Short fixed journals carry the swinging joints of a heavy robot arm. Each is fastened to a cast face and holds one bearing's inner ring. Distances are in mm outward from that face.

- Casting: Ø75 bore, 14 deep, with six M12 threads on Ø52 below it. At the two tapered bearings a Ø24 hole on the axis runs on through the casting.
- Lip seal: 75 mm track, from 9 to 19. It must slide on without damage.
- Bearing: 80 mm bore. Two places take a tapered bearing from 26 to 55 with a 0.5 shim outside it; one takes a cylindrical bearing from 29.5 to 55.5. One design should serve all three.
- The shaft must hold the inner ring against outward thrust.
- Grease has to reach the outer side of the tapered bearings from behind the casting.
- A cover lies at 87; fasteners stay under it.
- Worst load: 112 kN across the shaft at 42.5.
- Three per arm, 900 a year.

Bending decides the material. At the casting's face it is 112 kN × 42.5 mm = 4.8 kNm, on a 75 mm section weakened by six screw holes: about 140 MPa. 42CrMo4 takes this with a good margin, also for the alternating load.

The part is turned in steps that follow the order of fitting. A cone from 70.5 to 75 mm opens the seal's lip, the 75 mm track follows, and then the 80 mm bearing seat. As the track is the smaller, the seal never drags over the bearing seat. Track and seat are ground. A grinding wheel cannot leave a sharp corner at the collar, and the radius that it does leave, about 0.5 mm, would hold the shim off the collar, as the shim's bore clears the seat by far less. So the seat ends at the collar in an undercut 2.5 mm wide and 0.3 mm deep. It is turned with a corner radius of 0.2 mm at most, which stays below the seat, and it lies beyond the load, where the shaft hardly bends.

A Ø92 collar begins at 55.5 mm. That suits the cylindrical bearing directly and the tapered one with its shim, so one part serves all three places. Six M12 screws run through the whole length and pull the collar toward the casting. An 8.5 mm hole on the axis, tapped M10 at its inner end for a nipple, brings grease to the outer side.

The model, in CadQuery:

```python
"""Stub shaft."""

import cadquery as cq

LEAD_IN = 0.6
PRESS = 0.02
TAP_DRILL = 8.5  # M10
CLEARANCE = 13.5  # M12
STUB_PILOT = 14

# Its bearing seat ends at the collar in an undercut for the grinding wheel
outer = [
    (70.5 / 2, -STUB_PILOT),
    ((75 + PRESS) / 2, -8),
    ((75 + PRESS) / 2, 22),
    ((80 + PRESS) / 2 - LEAD_IN, 22),
    ((80 + PRESS) / 2, 22 + LEAD_IN),
    ((80 + PRESS) / 2, 53),
    (79.4 / 2, 54.1),
    (79.4 / 2, 55.5),
    (92 / 2 - LEAD_IN, 55.5),
    (92 / 2, 55.5 + LEAD_IN),
    (92 / 2, 63 - LEAD_IN),
    (92 / 2 - LEAD_IN, 63),
]

part = (
    cq.Workplane("XZ")
    .polyline([(0, -STUB_PILOT), *outer, (0, 63)])
    .close()
    .revolve(360, (0, 0, 0), (0, 1, 0))
)

# Clearance holes for the stub screws
part = (
    part.faces(">Z")
    .workplane(origin=(0, 0, 63))
    .polarArray(26, 0, 360, 6)
    .hole(CLEARANCE)
)

# M10 port to the room under the cover, and from there through the bearing
part = (
    part.faces("<Z")
    .workplane(origin=(0, 0, -STUB_PILOT))
    .cboreHole(TAP_DRILL, 10, 13)
)

result = part
```
